Design the fitting that holds one landing leg under a drone's frame. Four per craft, 1,600 a year.

The leg is a 22 mm tube, upright for its top 60 mm, with a 4.5 mm cross hole 19 mm below its end, square to the rail above. Above is a flat plate under a side rail 40 mm wide. Two M4 bolts come down through rail and plate, 44 mm apart along the rail, with the leg midway between them. At the two front legs the rail ends 12 mm behind the leg's axis, and the forward bolt passes through the arm's square stub instead. They reach about 9 mm below the plate, and there is no room for a spanner above them except at the head.

In a 3 g landing the foot pushes up with 370 N, 123 mm outboard of the leg's axis. The leg must come off for repair. Mud, fertiliser and rinsing water reach everything here.

The landing load makes 370 × 0.123 = 46 N m across the rail. The flange resists it over half its width, 14.5 mm, so its outer edge presses on the plate with 3.1 kN. The foot's own push supplies 370 N of that, and the two bolts share the other 2.8 kN, about 1.4 kN each. I give them 8 mm of thread in the lugs, twice the bolt's diameter, which also does without nuts.

Below the flange a 28 mm barrel reaches 36 mm down. Its 22.2 mm bore stops 3 mm short of the plate, so the leg's end pushes on solid metal and the cross bolt only keeps the leg from dropping out. That bolt's 4.5 mm hole lies 22 mm below the plate, to match the leg. The bore grips 33 mm of tube, with 2.9 mm of wall round it.

It is milled from 6061-T6 bar in two set-ups and cross-drilled in a jig. The flange is a plain slot shape, 60 × 29 mm. Anodised.

The part in OpenSCAD (millimetres):

```openscad
// Leg socket. z = 0 is the face under the belly plate.

$fn = 96;

CLEAR_M4 = 4.5;
LEG_FLANGE_L = 60;
LEG_BOLT = 22;
LEG_SOCKET_D = 29;
LEG_SOCKET_L = 36;
LEG_BORE = 22.2;
LEG_FLANGE_T = 3;
LEG_LUG_T = 8;
LEG_PIN_Z = 22;
eps = 0.01;

module slot(length, d) {
    hull()
        for (side = [1, -1])
            translate([side * (length - d) / 2, 0])
                circle(d = d);
}

module upright_holes(places, d) {
    for (p = places)
        translate(p)
            cylinder(d = d, h = 200, center = true);
}

module leg_bore() {
    rotate_extrude()
        polygon([
            [0, -LEG_FLANGE_T],
            [0, -LEG_SOCKET_L - eps],
            [LEG_BORE / 2 + 0.5, -LEG_SOCKET_L - eps],
            [LEG_BORE / 2 + 0.5, -LEG_SOCKET_L],
            [LEG_BORE / 2, -LEG_SOCKET_L + 0.5],
            [LEG_BORE / 2, -LEG_FLANGE_T]
        ]);
}

module socket() {
    difference() {
        union() {
            translate([0, 0, -LEG_LUG_T])
                linear_extrude(LEG_LUG_T)
                    slot(LEG_FLANGE_L, LEG_SOCKET_D);
            translate([0, 0, -LEG_SOCKET_L])
                cylinder(r = LEG_SOCKET_D / 2 - 0.5, h = LEG_SOCKET_L);
        }
        leg_bore();
        upright_holes([[LEG_BOLT, 0, 0], [-LEG_BOLT, 0, 0]], 4);
        translate([0, 0, -LEG_PIN_Z])
            rotate([90, 0, 0])
                cylinder(d = CLEAR_M4, h = 2 * LEG_SOCKET_D, center = true);
    }
}

socket();
```
